Please design the foot of a 2 kg underwater camera: it bolts to the arm's head and holds the fixed pan spindle. 150 a year, 40 m depth.

Heights are from the mounting face. The head has four M5 threads on 26 × 107. The spindle's foot is a disc 43.94 across from 19.5 to 25.5, with four M3 threads on a 34 circle and a pilot, 22.8 across and 1 deep, below it. Above it turns a 41 mm nose from 26 up, under an 89 mm rim that starts at 48. A panel socket enters on the axis from below: thread M8 × 0.5, 11.5 long, with a flat 3.25 from centre facing up, its own O-ring flange, and a ring nut 11 × 2.5. A room in the head, 16 wide, takes its flange and plug. Two guide plates screw on at 50 apart, with 2.9 holes 5 up, at 13 and 25 below the axis. The inside must stay dry below the spindle's foot. The camera's weight acts about 130 out, at up to 3 g.

At 3 g the camera bends the joint with 59 N × 0.13 m = 7.7 N m. Lugs that reach the 107 mm bolt spacing turn that into about 72 N on a pair of screws, so the screws are lightly loaded.

I mill the base from 6061-T6 and anodise it. A 44 mm bore locates the spindle's foot. Below it, a groove 26.8 across and 1.15 deep holds a 23 × 1.5 O-ring round the pilot and keeps the inner room dry. Four M3 screws come up from below, with their heads sunk 5.

The floor under the socket is 8 thick, so the 11.5 thread passes it and still fills the 2.5 nut. Its D-shaped hole stops the socket from turning. A 20 mm room above takes the nut.

The sides are flat at 50 for the guide plates, which leaves 3 mm of wall beside the bore. Above that they flare out to the round, 84 across, and end at 47.5, half a millimetre under the turning rim.

The model, in FreeCAD:

```python
"""Camera base. Z is the height from the mounting face; Y points up when the base sits on the head."""

import FreeCAD as App
import Part
from FreeCAD import Vector
from math import cos, radians, sin, sqrt, tan

PORT_HOLE = 8.1
PORT_FLAT = 3.3
MOUNT_HOLES = [(x, y) for x in (-13, 13) for y in (-53.5, 53.5)]  # over the head's M5 threads
BASE_R = 42
BASE_FLAT = 25
BASE_L = 47.5
LUG_R = 61.5
LUG_HALF = 19.5
LUG_SEAT = 8
BASE_WALL = 8  # under the camera's socket
NOSE_R = 45.5
CLIP_SCREWS = ((-13, 5), (-25, 5))
SPINDLE_BACK = 19.5
SPINDLE_SEAT = 5
SPINDLE_CIRCLE = 17
PITCH = {1.6: 0.35, 2: 0.4, 2.5: 0.45, 3: 0.5, 4: 0.7, 5: 0.8, 6: 1, 8: 1, 12: 1.5}  # M8 and M12 are fine threads, not used here
CLEAR = {1.6: 1.8, 2: 2.4, 2.5: 2.9, 3: 3.4, 4: 4.5, 5: 5.5, 6: 6.6, 8: 9}
X, Z = Vector(1, 0, 0), Vector(0, 0, 1)


def polar(radius, angles):
    return [(radius * cos(radians(a)), radius * sin(radians(a))) for a in angles]


def around(count, first=0):
    return [first + 360 * k / count for k in range(count)]


def turned(*corners):
    """A turned piece about Z, from corners (r, z)."""
    points = [Vector(r, 0, z) for r, z in corners]
    section = Part.Face(Part.makePolygon(points + points[:1]))
    return section.revolve(Vector(0, 0, 0), Z, 360)


def drill(points, way, d, depth):
    return [Part.makeCylinder(d / 2, depth, Vector(*p), way) for p in points]


def counterbore(seats, way, size, through, head, above):
    return drill(seats, way, CLEAR[size], through) + drill(seats, -way, head, above)


def countersink(points, way, d, mouth):
    return [Part.makeCone(mouth / 2, d / 2, (mouth - d) / 2, Vector(*p), way) for p in points]


def lead_in(points, way, d):
    return countersink(points, way, d, d + 0.8)


def thread_depths(size, grip):
    """Depth of thread and of tap drill for a screw that enters by grip."""
    thread = round(grip + 1.5 * PITCH[size] + 0.05, 1)
    return thread, round(thread + 1.5 * PITCH[size] + 0.15, 1)


def tap(points, way, size, grip):
    """Blind tapped holes."""
    (thread, hole), core = thread_depths(size, grip), (size - PITCH[size]) / 2
    piece = turned((0, 0), (size / 2, 0), (size / 2, thread), (core, thread), (core, hole), (0, hole + core * tan(radians(20))))
    return [piece.transformed(App.Placement(Vector(*p), App.Rotation(Z, way)).toMatrix()) for p in points]


def at_x(x, spots):
    return [(x, y, z) for y, z in spots]


def at_z(z, spots):
    return [(x, y, z) for x, y in spots]


def flatted(d, flat):
    """A circle with one flat, toward +Y."""
    half = sqrt((d / 2) ** 2 - flat ** 2)
    left, right = Vector(-half, flat, 0), Vector(half, flat, 0)
    arc = Part.Arc(left, Vector(0, -d / 2, 0), right)
    return Part.Face(Part.Wire([arc.toShape(), Part.makeLine(right, left)]))


def lug_slots(seat, high):
    """Counterbores for the M5 screws, and a slot in the middle of each lug."""
    cuts = counterbore(at_z(seat, MOUNT_HOLES), -Z, 5, seat, 10, high)
    for way in (-1, 1):
        end, mouth = way * (NOSE_R + 1.5), way * (LUG_R + 8)
        middle = end + way * 4.5
        left, right = Vector(-4.5, middle, 4), Vector(4.5, middle, 4)
        arc = Part.Arc(left, Vector(0, end, 4), right)
        sides = Part.makePolygon([right, Vector(4.5, mouth, 4), Vector(-4.5, mouth, 4), left])
        cuts.append(Part.Face(Part.Wire([arc.toShape()] + sides.Edges)).extrude(Z * high))
    return cuts


SPINDLE_SCREWS = polar(SPINDLE_CIRCLE, around(4, 45))


def make_camera_base():
    slope_end, d_hole = 30, flatted(PORT_HOLE, PORT_FLAT)
    lugs = turned((0, 0), (LUG_R, 0), (LUG_R, 13), (BASE_R + 5, slope_end), (0, slope_end))
    lugs = lugs.common(Part.makeBox(2 * LUG_HALF, 2 * LUG_R + 2, slope_end, Vector(-LUG_HALF, -LUG_R - 1, 0)))
    base = lugs.fuse(Part.makeCylinder(BASE_R, BASE_L)).removeSplitter()
    corners = [
        e for e in base.Edges
        if e.BoundBox.XLength < 0.01 and e.BoundBox.YLength < 0.01
        and abs(abs(e.CenterOfMass.x) - LUG_HALF) < 0.01 and abs(e.CenterOfMass.y) < BASE_R
    ]
    base = base.makeFillet(4.5, corners)

    cuts = []
    for way in (-1, 1):
        profile = [(way * BASE_FLAT, -1), (way * BASE_FLAT, slope_end + 1), (way * (BASE_R + 1), BASE_L - 4), (way * (BASE_R + 1), -1)]
        points = [Vector(x, -BASE_R, z) for x, z in profile]
        flare = Part.Face(Part.makePolygon(points + points[:1])).extrude(Vector(0, 2 * BASE_R, 0))
        bend = [e for e in flare.Edges if (e.CenterOfMass - Vector(way * BASE_FLAT, 0, slope_end + 1)).Length < 0.01]
        cuts.append(flare.makeFillet(8, bend))
        cuts += tap(at_x(way * BASE_FLAT, CLIP_SCREWS), X * -way, 2.5, 4.5)
    cuts += lug_slots(LUG_SEAT, slope_end)
    cuts += drill([(0, 0, BASE_L)], -Z, 44, BASE_L - SPINDLE_BACK)
    cuts += lead_in([(0, 0, BASE_L)], -Z, 44)
    cuts += drill([(0, 0, SPINDLE_BACK)], -Z, 26.8, 1.15)  # O-ring 23 x 1.5
    cuts += drill([(0, 0, SPINDLE_BACK)], -Z, 20, SPINDLE_BACK - BASE_WALL)
    cuts.append(d_hole.extrude(Z * BASE_WALL))
    cuts += counterbore(at_z(SPINDLE_SEAT, SPINDLE_SCREWS), Z, 3, SPINDLE_BACK - SPINDLE_SEAT, 6.5, SPINDLE_SEAT)
    for piece in cuts:
        base = base.cut(piece)
    return base.removeSplitter()


result = make_camera_base()
Part.show(result)
```
